Please close the tail of a tracked robot's hull, over its two drive motors. Datum, mm: x rearward, y from the mid-plane, z up from the lid's top.

The hull walls are 1.5 thick with inner faces at y=±94.5. Their tops lie at z=-1.5 as far as x=221, then fall at 45° to (241.8,-22.4). The floor's lip rises at 45° to (241.5,-44.5). The lid ends at x=187.

M3 screws come through each wall at (214.5,-12) and (228,-16). The motors sit inside, against your part, held by M3x6 screws from outside the wall: six on a 31 circle about (220.4,-36.5), first at 80°, threads 3.6 deep. Their 12 mm bosses pass at (224.9,-31.1). Each motor reacts 2.5 N m.

The rear face takes an M12 switch at y=9, z=-32 and an aerial lead, 4 mm hole, at y=-13, z=-32. Dry, dusty use; 300 a year.

One folded piece can be both the cover and the motor mount. I cut it from 1.5 mm S235, fold deck, slope and rear panel, then the two cheeks, and powder coat it.

The deck starts at x=188.8, 1.8 mm behind the lid, and runs 1.2 mm above the wall tops. It bends down at 45 degrees with the walls, then becomes an upright panel at x=243.5 for the switch and the aerial lead.

The cheeks lie flat against the inner faces of the walls. Under the motor screws they make the metal 3 mm thick, which spreads the 2.5 N m and leaves 3 mm of an M3x6 screw in the motor's 3.6 mm thread, so it cannot bottom. Each cheek hangs on a short fold, 15 mm high, because its screws hold it to the wall anyway. Its lower edge slopes with the floor's lip. The four wall screws enter clinch nuts in 4.2 mm holes, since 1.5 mm sheet is too thin to tap.

The part in FreeCAD (millimetres):

```python
"""Rear cover."""

import math
import FreeCAD as App
import Part
from FreeCAD import Vector

LEFT, RIGHT = -1, 1
SIDES = {LEFT: "left", RIGHT: "right"}
SHEET = 1.5
RELIEF = 1.5  # width of the notch at the end of a bend
CLEAR = {3: 3.4, 4: 4.5, 5: 5.5}  # ISO 273 medium
CLINCH = {3: (4.2, 6.3, 1.5), 4: (5.4, 7.9, 2), 5: (6.4, 8.7, 2)}  # self-clinching nuts: shank, body, height
RAKE, DECK_Z = 1.5, 100.5  # nose up; height of the lid at x = 0
HALF = 96  # outer face of a side wall
INSIDE = HALF - SHEET
DEPTH = 68
COVER_LIFT, COVER_FRONT, COVER_KNEE, TAIL, COVER_BOTTOM = 1.2, 188.8, 222, 243.5, -42
COVER_SLOPE_END = COVER_LIFT - (TAIL - COVER_KNEE)
COVER_SCREWS = [(214.5, -12), (228, -16)]
CHEEK_TOP, CHEEK_BOTTOM, CHEEK_FRONT, CHEEK_KNEE, CHEEK_ROOT = -7, -57, 202, 226, -32
SWITCH_Y, SWITCH_Z, SWITCH_HOLE = 9, -32, 12.2  # the main switch sits in the rear panel, between the motors and clear of the tracks
SPROCKET = (224, 63.5)
SHAFT_OFFSET = 7
BOSS_D = 12
MOTOR_PCD = 31
MOTOR_CLOCK = 50
AERIAL_Y = -13
AERIAL_Z = -32
AERIAL_HOLE = 4


def polar(centre, radius, degrees):
    return centre[0] + radius * math.cos(math.radians(degrees)), centre[1] + radius * math.sin(math.radians(degrees))


def bearing_to(a, b):
    """The direction from a to b, in degrees."""
    return math.degrees(math.atan2(b[1] - a[1], b[0] - a[0]))


def on_wall(point):
    """A point of the running gear in the hull's frame."""
    return polar((0, 0), math.dist((0, DECK_Z), point), bearing_to((0, DECK_Z), point) + RAKE)


MOTOR_AT = polar(on_wall(SPROCKET), -SHAFT_OFFSET, MOTOR_CLOCK)
MOTOR_SCREWS = [polar(MOTOR_AT, MOTOR_PCD / 2, MOTOR_CLOCK + 30 + 60 * k) for k in range(6)]
SIDE_VIEW = App.Rotation(Vector(1, 0, 0), 90)  # stands a profile up in the xz plane


def outline(corners, placement):
    """A polygon; a third number rounds that corner."""
    points = [Vector(c[0], c[1], 0) for c in corners]
    joints = []
    for i, corner in enumerate(corners):
        point = points[i]
        if len(corner) == 2:
            joints.append([point])
            continue
        radius = corner[2]
        back = (points[i - 1] - point).normalize()
        ahead = (points[(i + 1) % len(points)] - point).normalize()
        half_angle = back.getAngle(ahead) / 2
        setback = radius / math.tan(half_angle)
        middle = (back + ahead).normalize() * (radius / math.sin(half_angle) - radius)
        joints.append([point + back * setback, point + middle, point + ahead * setback])
    edges = []
    for joint, following in zip(joints, joints[1:] + joints[:1]):
        if len(joint) == 3:
            edges.append(Part.Arc(*joint).toShape())
        edges.append(Part.LineSegment(joint[-1], following[0]).toShape())
    face = Part.Face(Part.Wire(edges))
    face.Placement = placement
    return face


def folded(points, t, placement):
    """The section of a bent sheet, which lies to the left of the points. Inside radii are one thickness."""
    ways = [bearing_to(a, b) for a, b in zip(points, points[1:])]
    near, far = [points[0]], [polar(points[0], t, ways[0] + 90)]
    for point, before, after in zip(points[1:], ways, ways[1:]):
        turn = (after - before + 180) % 360 - 180
        near.append((*point, 2 * t if turn > 0 else t))
        far.append((*polar(point, t / math.cos(math.radians(turn / 2)), before + turn / 2 + 90), t if turn > 0 else 2 * t))
    return outline([*near, points[-1], polar(points[-1], t, ways[-1] + 90), *far[::-1]], placement)


root = TAIL - 2 * SHEET
cheek = [(root, COVER_BOTTOM), (root + CHEEK_BOTTOM - COVER_BOTTOM, CHEEK_BOTTOM, 6), (CHEEK_FRONT, CHEEK_BOTTOM, 6), (CHEEK_FRONT, CHEEK_TOP, 6), (CHEEK_KNEE, CHEEK_TOP, 2),
         (root - 3, CHEEK_TOP + CHEEK_KNEE - root + 3, 2), (root - 3, CHEEK_ROOT + 5), (root, CHEEK_ROOT + 5)]
fold_top = cheek[-1][1]

cover = folded([(TAIL, COVER_BOTTOM), (TAIL, COVER_SLOPE_END), (COVER_KNEE, COVER_LIFT), (COVER_FRONT, COVER_LIFT)], SHEET,
               App.Placement(Vector(0, -HALF, 0), SIDE_VIEW)).extrude(Vector(0, 2 * HALF, 0))
notch = HALF - INSIDE + 2 * SHEET
cover = cover.cut([Part.makeBox(4 * SHEET, 2 * notch, DEPTH, Vector(TAIL - 2 * SHEET, side * HALF - notch, fold_top + RELIEF - DEPTH))
                   for side in SIDES])

walls = folded([(root - 1, -INSIDE), (TAIL, -INSIDE), (TAIL, INSIDE), (root - 1, INSIDE)], SHEET,
               App.Placement(Vector(0, 0, COVER_BOTTOM), App.Rotation())).extrude(Vector(0, 0, fold_top - COVER_BOTTOM))
cheeks = [outline(cheek, App.Placement(Vector(0, y, 0), SIDE_VIEW)).extrude(Vector(0, SHEET, 0))
          for y in (-INSIDE, INSIDE - SHEET)]  # the cheeks double the walls under the motors
cover = cover.fuse(walls).removeSplitter()
cover = cover.fuse(cheeks).removeSplitter()

holes = []
for d, places in ((CLEAR[3], MOTOR_SCREWS), (BOSS_D + 0.3, [on_wall(SPROCKET)]), (CLINCH[3][0], COVER_SCREWS)):
    for x, z in places:
        holes.append(Part.makeCylinder(d / 2, 2 * HALF, Vector(x, -HALF, z), Vector(0, 1, 0)))
for d, y, z in ((AERIAL_HOLE, AERIAL_Y, AERIAL_Z), (SWITCH_HOLE, SWITCH_Y, SWITCH_Z)):
    holes.append(Part.makeCylinder(d / 2, 3 * SHEET, Vector(root, y, z), Vector(1, 0, 0)))
cover = cover.cut(holes).removeSplitter()

result = cover
Part.show(result)
```
